The lower body band of a driverless truck closes its front and sides near the floor, and carries its bumper. Datum: centreline, floor, and the band's inner front face; mm.

- Inside: 686 wide, reaching back 374. Floor clearance at least 15.
- An upper band is welded on at height 162.
- Scanners: one in each front corner, 295 out and 54 back, turned 45°, with 270° view. Their windows are at heights 124 to 160.
- Charging plate in the front: 262 wide, heights 59 to 161, fixed to the chassis, not to the band.
- Bumper rail outside, at height 37: M5 screws from inside, at ±80 and ±240 in front, 104 and 294 back at the sides. Its plug, under 14 across, is 160 left of centre.
- Chassis: one M6 per side, 338 back, height 75.
- Knocks from the bumper; hands touch its edges. 300 a year.

The scanners look out through the corners, so I cut the corners off at 45° and give the band four equal bends. It is one strip of 3.04 S235, laser-cut flat and folded, from 21 to 162 above the floor.

All large openings run in from the upper edge, which the upper band closes later. The scanner gaps start at height 118, 6 below the windows. They run from 165 off centre round each corner to 254 back. That still leaves 97 mm of sheet below them. Gaps that start at 215 would leave a wedge ahead of the middle that neither scanner sees, 310 wide at the bumper and reaching 110 beyond it: room enough to hide a person's leg. From 165, 32.5 of sheet still ties the front to the upper band on each side of the charging plate's opening; more would be stiffer against knocks, but would hide more. The gaps don't pass the scanners' full 270°, and none could, as its limits run along the front and the side, inside the band: the front hides 24° and the side 14°, so about 232° stays open. The scanners' fields must be set inside that angle before the truck runs, or they trip on the band itself. Ahead of the middle, neither scanner sees a wedge that is 134 wide at the bumper and reaches 29 beyond it. A leg 70 thick always stands more than half in view there; what lies wholly inside the wedge is guarded only by the bumper's contact edge. The charging plate's opening is 265 wide and starts at 57.5, so the band has 1.5 clearance and comes off without the plate. Below it, 36.5 remains, backed by the bumper rail.

Rail holes are 6.2 for M5 and chassis holes 8 for M6, which takes up folding errors. The plug gets a 16 hole. Edges are broken by 0.3.

CAD program (CadQuery, mm):

```python
"""Lower skirt. x = 0 is the centreline and z = 0 the floor; y runs back from 46 in front of the inner front face."""

import math
import cadquery as cq

T3 = 3.04
T25 = 25.4
EDGE_BREAK = 0.3  # on cut pieces that a hand meets and that are too large for the tumbler
WIDTH = 775
BODY_HALF, BODY_FRONT = 343, 46  # inside faces of cover and skirt
MAST_Y = 420
FLOOR_Z, CORNER_CUT = 305, 45  # top of the chassis plate
UNDER_Z = FLOOR_Z - T25
SKIRT_Z, SCAN_SLOT_Z, SCAN_SLOT_X, SCAN_SLOT_Y = 21, (118, 162), 165, 300  # so far in that no leg hides ahead of the middle
TAB_HOLE = 22
SKIRT_TAB_Y = 190
SIDE_SCREW_Y = 384
SKIRT_SCREWS = [(SKIRT_TAB_Y, UNDER_Z - TAB_HOLE), (SIDE_SCREW_Y, UNDER_Z - TAB_HOLE), (SIDE_SCREW_Y, 75)]
BUMPER_Z = (20, 54)
BUMPER_MID = sum(BUMPER_Z) / 2
RAIL_FRONT_X, RAIL_SIDE_Y = (-240, -80, 80, 240), (150, 340)
CONTACT_PLATE_W, CONTACT_PLATE_Z = 262, (59, 161)
EDGE_PLUG_X = -160
BEND_R = 3.2  # inside radius


def skirt_line(out):
    """The plan of the skirt, from its left rear end round the front, so far outside its inner face."""
    x, y = BODY_HALF + out, BODY_FRONT - out
    cut = CORNER_CUT + (out - T3) * (2 - math.sqrt(2))
    return [(-x, MAST_Y), (-x, y + cut), (-x + cut, y), (x - cut, y), (x, y + cut), (x, MAST_Y)]


def skirt_block(out):
    """All that lies within the plan of the skirt, with its bends rounded."""
    return (
        cq.Workplane("XY", origin=(0, 0, SKIRT_Z))
        .polyline(skirt_line(out))
        .close()
        .extrude(SCAN_SLOT_Z[1] - SKIRT_Z)
        .edges("|Z and (not >Y)")
        .fillet(BEND_R + out)
    )


def front_holes(d, xs):
    return (
        cq.Workplane("XZ", origin=(0, BODY_FRONT, 0))
        .pushPoints([(x, BUMPER_MID) for x in xs])
        .circle(d / 2)
        .extrude(BODY_FRONT)
    )


def side_holes(d, at):
    return cq.Workplane("YZ").pushPoints(at).circle(d / 2).extrude(WIDTH / 2, both=True)


def on_outline(edge):
    """True for both rims of the outline and the window, not for holes, bend lines and edges across the sheet."""
    if edge.IsClosed() or abs(edge.Length() - T3) < 0.01:
        return False
    middle = edge.Center()
    upright = abs(edge.endPoint().z - edge.startPoint().z) > 1
    at_bend = abs(middle.x) > SCAN_SLOT_X + 1 and middle.y < SCAN_SLOT_Y - 1
    return not (upright and at_bend)


scan_slot = (
    cq.Workplane("XY")
    .box(WIDTH - SCAN_SLOT_X, SCAN_SLOT_Y, SCAN_SLOT_Z[1] - SCAN_SLOT_Z[0], centered=False)
    .translate((SCAN_SLOT_X, 0, SCAN_SLOT_Z[0]))
)

window_z = (CONTACT_PLATE_Z[0] - 1.5, UNDER_Z)
window = (
    cq.Workplane("XZ", origin=(0, BODY_FRONT, 0))
    .center(0, sum(window_z) / 2)
    .rect(CONTACT_PLATE_W + 3, window_z[1] - window_z[0])
    .extrude(BODY_FRONT)
    .edges("|Y")
    .fillet(3)
)

part = (
    skirt_block(T3)
    .cut(skirt_block(0))
    .cut(scan_slot)
    .cut(scan_slot.mirror("YZ"))
    .cut(window)
    .cut(front_holes(16, [EDGE_PLUG_X]))
    .cut(front_holes(6.2, RAIL_FRONT_X))
    .cut(side_holes(6.2, [(y, BUMPER_MID) for y in RAIL_SIDE_Y]))
    .cut(side_holes(8, SKIRT_SCREWS[2:]))
)

result = part.edges().filter(on_outline).chamfer(EDGE_BREAK)
```
